A leg exoskeleton's joint turns in a crossed-roller bearing. This part holds the bearing's outer ring in its housing and carries the joint's seal. Heights are measured outward from the bearing's end face.

- Bearing outer ring: 98 mm inside, 106 mm outside. The inner ring, 97.9 mm outside, must turn freely.
- Housing: 120 mm across, its face 0.3 mm below the bearing's. It has twelve M3 threads on a 112 mm circle, 30° apart, the nearest 15° either side of a stop pin.
- Stop pin: 8 mm, at 58.5 mm radius, passing outward through this part's plane.
- Lip seal: 96 × 102 × 3 mm, running on a 96 mm spigot on the joint axis.
- A disc 122 mm across turns 5 mm above the bearing's face.
- Tilting moment through the bearing: 215 N m.
- Outdoor use, with rain and dust.
- 12 a year.

The part has to press on the bearing's outer ring and on nothing else. It is a flat ring, 120 mm across and 4.5 mm thick, which leaves 0.5 mm to the turning disc. Its 100.5 mm lip covers the outer ring and clears the inner one. Because the housing's face lies 0.3 mm lower, the screws clamp the bearing before the ring can touch the housing.

The seal sits in a 102 mm bore, 3.5 mm deep with a 0.5 mm lead-in, against the back of that 1 mm lip. Left open, the 0.3 mm gap between ring and housing would let rain creep round the seal, past the bearing's outer ring and into the joint. So I close it with a 1 mm bead of neutral-cure silicone sealant, laid on the housing's face close round the bearing, inside the screws and the stop pin. The ring is screwed down while the bead is wet, so that the sealant spreads and the ring still seats on the bearing. Whenever the ring comes off, the old bead is cleaned away and a new one laid.

With so little room above, the twelve M3 screws are countersunk. The most loaded one takes about 4 × 215 / (12 × 0.112) = 640 N, which is light for an M3. The stop pin passes through an 8.5 mm hole that breaks out at the rim.

I turn it from 7075-T6 in two chuckings, drill it in a jig and anodise it. Turning keeps the seal's bore round.

The part in build123d (millimetres):

```python
"""Bearing ring. Z runs from the turning disc toward the bearing, against the brief's heights; the bearing's end face is at z = 13.
A bead of sealant round the bearing closes the 0.3 gap between ring and housing."""

import math
from collections import namedtuple
from build123d import *

Holes = namedtuple("Holes", "spots way d depth kind blind sink", defaults=("drill", False, 0))
PITCH = {2.5: 0.45, 3: 0.5, 4: 0.7, 5: 0.8, 6: 1, 8: 1.25, 12: 1.75}
CLEAR = {2.5: 2.7, 3: 3.4, 4: 4.5, 5: 5.5, 6: 6.6, 8: 9}
SINK = {3: 6.72, 4: 8.96, 5: 11.2, 6: 13.44}  # ISO 10642 heads
UP = (0, 0, 1)
LEAD = 0.5


def polar(r, angle):
    return r * math.cos(math.radians(angle)), r * math.sin(math.radians(angle))


def bolt_circle(d, count, z, first=0):
    return [(*polar(d / 2, first + 360 * k / count), z) for k in range(count)]


ROLLER_Z0 = 13
SEAL_OD = 102
SEAL_Z1 = 12
HOUSING_D = 120
HOUSING_BORE = 100.5
RING_PCD = 112
RING_Z0 = 8.5
STOP_R = 58.5
STOP_D = 8
RING_SECTION = ([(HOUSING_D / 2, RING_Z0), (HOUSING_D / 2, ROLLER_Z0)],
                [(SEAL_OD / 2 + LEAD, RING_Z0), (SEAL_OD / 2, RING_Z0 + LEAD), (SEAL_OD / 2, SEAL_Z1), (HOUSING_BORE / 2, SEAL_Z1), (HOUSING_BORE / 2, ROLLER_Z0)])
RING_HOLES = [Holes(bolt_circle(RING_PCD, 12, RING_Z0, 15), UP, CLEAR[3], ROLLER_Z0 - RING_Z0, sink=SINK[3]), Holes([(0, -STOP_R, RING_Z0)], UP, STOP_D + 0.5, ROLLER_Z0 - RING_Z0)]


def spin(outside, inside, mode=Mode.ADD):
    """Revolves a half section about Z."""
    revolve(Face(Wire.make_polygon([(r, 0, z) for r, z in outside + inside[::-1]])), Axis.Z, mode=mode)


def core_hole(h):
    """Diameter and depth that are drilled before a tap or reamer."""
    if h.kind == "tap":
        return round(h.d - PITCH[h.d], 2), h.depth + (2 * PITCH[h.d] if h.blind else 0)
    return (h.d - 0.2, h.depth + h.blind) if h.kind == "ream" else (h.d, h.depth)


def drill(sets):
    cutters = []
    for h in sets:
        core, deep = core_hole(h)
        wall = [(h.sink / 2, 0), (h.d / 2, (h.sink - h.d) / 2)] if h.sink else [(h.d / 2, 0)]
        wall += [(h.d / 2, h.depth)] + ([(core / 2, h.depth), (core / 2, deep)] if deep > h.depth else [])
        cutter = Solid.revolve(Face(Wire.make_polygon([(r, 0, z) for r, z in [(0, 0), *wall, (0, deep)]])), 360, Axis.Z)
        cutters += [Plane(spot, z_dir=h.way) * cutter for spot in h.spots]
    add(cutters, mode=Mode.SUBTRACT)


section = RING_SECTION
holes = RING_HOLES

with BuildPart() as piece:
    spin(*section)
    if holes:
        drill(holes)

result = piece.part
```
